We need a cover for the electronics on top of a small four-rotor camera drone. Measure from the centre of the deck's top face (204 x 260 mm). Two M2.5 screws hold it, 93 mm to the left and right, on 8 mm rubber washers whose tops are 15 mm up. Four rubber bumpers, 10 mm across and 10 mm high, stand 36 mm either side of the middle, 123.5 mm forward and 124.5 mm back. Under it are a flight controller (38 x 55 mm, 18 mm up, centred 22 mm back) and a satellite receiver (36 mm across, 25 mm up, 52 mm forward).

Arms leave on the four diagonals. From 55 mm out, and 40 mm to each side of the diagonal, keep everything below 10 mm up open for hinges, wires and the arming button. Each arm's latch stands higher, and swings up to 31 mm above the deck as the arm folds, so leave a strip on the diagonal open at any height: 10 mm wide from 78 mm out, and 24 mm wide from 105 mm out. It flies in full sun and must let radio signals through. Forty a year.

Sun and radio ask for a pale plastic, and forty a year won't pay for an injection mould. So this is white ASA sheet, vacuum formed over a raised tool to a 1.4 mm wall and trimmed on the router.

Forming sets the shape: the side walls lean outward toward the rim, the eaves are round, and nothing is undercut. The plan is a cross about 300 mm long and 230 mm wide, with a long hull over the electronics and two shoulders that reach the screws. The crown rises over the satellite receiver. A raised spine and low ridges stiffen the thin roof.

The router cuts four notches up to 11 mm above the deck, which free the arms and leave the arming button within reach. Above the notches, the hull's narrow waist leaves the latches' strips open. The 4 mm screw holes leave room for forming error. Under nose and tail the skin is set slightly low, so the two screws pull it down onto the bumpers and it can't rock about them. A 10 x 4 mm slot behind the controller vents warm air.

CAD program (CadQuery, mm):

```python
"""Canopy. The deck's top face is at z = 328, with its centre at x = y = 0; the nose points to -y."""

import math
import cadquery as cq

CANOPY_WALL, CANOPY_RIM, CANOPY_FOOT, CANOPY_DRAFT = 1.4, 301, 285, 0.06
HULL = ((-155, 14, 287, 290, 0, 1), (-150, 32, 296, 314, 0, 1), (-143, 48, 310, 330, 0, 0.8), (-135, 52, 326, 340, 0, 0.6), (-124, 55, 339, 348, 0, 0.4),
        (-108, 63, 345, 354, 0, 0.3), (-92, 70, 347, 358, 0, 0.2), (-80, 60, 347, 361, 0, 0), (-64, 51, 347, 365, 0, 0), (-30, 49, 347, 369, 0.5, 0),
        (10, 49, 346, 365, 1, 0), (45, 48, 345, 358, 1.5, 0), (70, 50, 343, 353, 3, 0), (84, 57, 343, 356, 6, 0), (96, 63, 344, 357, 9, 0.5),
        (112, 58, 341, 353, 7, 0.5), (128, 53, 337, 344, 2, 0.5), (140, 50, 322, 330, 0, 0.5), (146, 43, 300, 306, 0, 0.5), (149, 30, 287, 290, 0, 0.5))  # the tail
SHOULDER = ((0, 50, 354), (40, 47, 353), (62, 39, 349), (86, 31, 344.4), (100, 27, 344.4), (108, 25, 342), (112, 22.5, 333), (114, 22, 312), (115.5, 21, 290))
NOTCH_S, NOTCH_R, NOTCH_Z = (-46, 61), 50, 339
VENT_Y, VENT = 79, (10, 4)
CANOPY_SCREW_X = 93
CANOPY_HOLE = 4


def diagonal(r, s):
    """A point of the plan, r out along an arm and s across it toward the nose or tail."""
    return (r - s) / math.sqrt(2), (r + s) / math.sqrt(2)


def both(points):
    return [(i * x, y) for x, y in points for i in (-1, 1)]


def smooth(rows, count):
    """Rows at even steps, on curves that pass through the given ones and never overshoot them."""
    steps = [math.hypot(b[0] - a[0], max(abs(v - u) for u, v in zip(a[1:], b[1:]))) for a, b in zip(rows, rows[1:])]
    rates = [[(v - u) / h for u, v in zip(a, b)] for a, b, h in zip(rows, rows[1:], steps)]
    slopes = [rates[0], *([2 * p * q / (p + q) if p * q > 0 else 0 for p, q in zip(a, b)] for a, b in zip(rates, rates[1:])), rates[-1]]
    out = []
    for i in range(count):
        s, k = i * sum(steps) / (count - 1), 0
        while k < len(steps) - 1 and s > steps[k]:
            s, k = s - steps[k], k + 1
        t, h = s / steps[k], steps[k]
        out.append([(1 + 2 * t) * (1 - t) ** 2 * a + t * (1 - t) ** 2 * h * p + t * t * (3 - 2 * t) * b + t * t * (t - 1) * h * q
                    for a, b, p, q in zip(rows[k], rows[k + 1], slopes[k], slopes[k + 1])])
    return out


def roof(half, eave, crown, ridge, keel):
    """Half a section of the canopy, from its foot to the middle: a drafted wall, a round eave, a spine and a ridge."""
    rise = eave - CANOPY_FOOT
    wide, high = min(10, 0.3 * half), min(10, 0.4 * rise)
    points = [(half + CANOPY_DRAFT * (rise - high) * (1 - f), CANOPY_FOOT + (rise - high) * f) for f in (0, 0.45, 0.8)]
    points += [(half - wide + wide * math.cos(math.radians(a)), eave - high + high * math.sin(math.radians(a))) for a in (4, 33, 62)]
    points += [((half - wide) * f, eave) for f in (1, 0.84, 0.68, 0.53, 0.39, 0.26, 0.13, 0)]
    out = lambda x: min(x / min(half + 4, 60), 1)
    spine = lambda x: (1 - keel / 2) * math.cos(math.pi / 2 * out(x) ** 1.1) ** 2 + keel / 2 * (1 - out(x))
    return [(x, z + ((crown - eave) * spine(x) + ridge * math.exp(-((x - 16) / (8 if x < 16 else 18)) ** 2)) * (z - CANOPY_FOOT) / rise) for x, z in points]


def hood(rows, wall):
    """A smooth solid along y through the rows, or the room inside it."""
    grid = [[cq.Vector(x, row[0], z) for x, z in roof(*row[1:])] for row in rows]
    grid = [line + [cq.Vector(-p.x, p.y, p.z) for p in line[-2::-1]] for line in grid]
    wires = []
    for i, line in enumerate(grid):
        before, after, points = grid[max(i - 1, 0)], grid[min(i + 1, len(grid) - 1)], []
        for j, p in enumerate(line):
            across = line[min(j + 1, len(line) - 1)] - line[max(j - 1, 0)]
            points.append(p + across.cross(after[j] - before[j]).normalized() * wall)
        if i in (0, len(grid) - 1):
            points = [cq.Vector(p.x, points[len(points) // 2].y, p.z) for p in points]
        low = CANOPY_FOOT - 2 - wall
        points[0], points[-1] = (cq.Vector(p.x, p.y, low) for p in (points[0], points[-1]))
        wires.append(cq.Wire.assembleEdges([cq.Edge.makeSpline(points, parameters=list(range(len(points)))), cq.Edge.makeLine(points[-1], points[0])]))
    return cq.Workplane(obj=cq.Solid.makeLoft(wires))


def canopy_body(wall):
    wings = [(-x, half, top, top, 0, 0) for x, half, top in SHOULDER[:0:-1]] + [(x, half, top, top, 0, 0) for x, half, top in SHOULDER]
    return hood(smooth(HULL, 46), wall).union(hood(smooth(wings, 46), wall).rotate((0, 0, 0), (0, 0, 1), 90))


def canopy_notches():
    corners = [diagonal(r, s) for r, s in ((NOTCH_R, NOTCH_S[0]), (NOTCH_R, NOTCH_S[1]), (170, NOTCH_S[1]), (170, NOTCH_S[0]))]
    return [[(i * x, j * y) for x, y in corners] for i in (-1, 1) for j in (-1, 1)]


part = canopy_body(0).cut(canopy_body(CANOPY_WALL))
part = part.cut(cq.Workplane("XY", origin=(0, 0, CANOPY_RIM - 40)).box(400, 400, 40, centered=(True, True, False)))

plan = cq.Workplane("XY", origin=(0, 0, NOTCH_Z))
for notch in canopy_notches():
    part = part.cut(plan.polyline(notch).close().extrude(-50))

part = part.cut(plan.pushPoints(both([(CANOPY_SCREW_X, 0)])).circle(CANOPY_HOLE / 2).extrude(40))
part = part.cut(plan.center(0, VENT_Y).slot2D(*VENT).extrude(40))

result = part
```
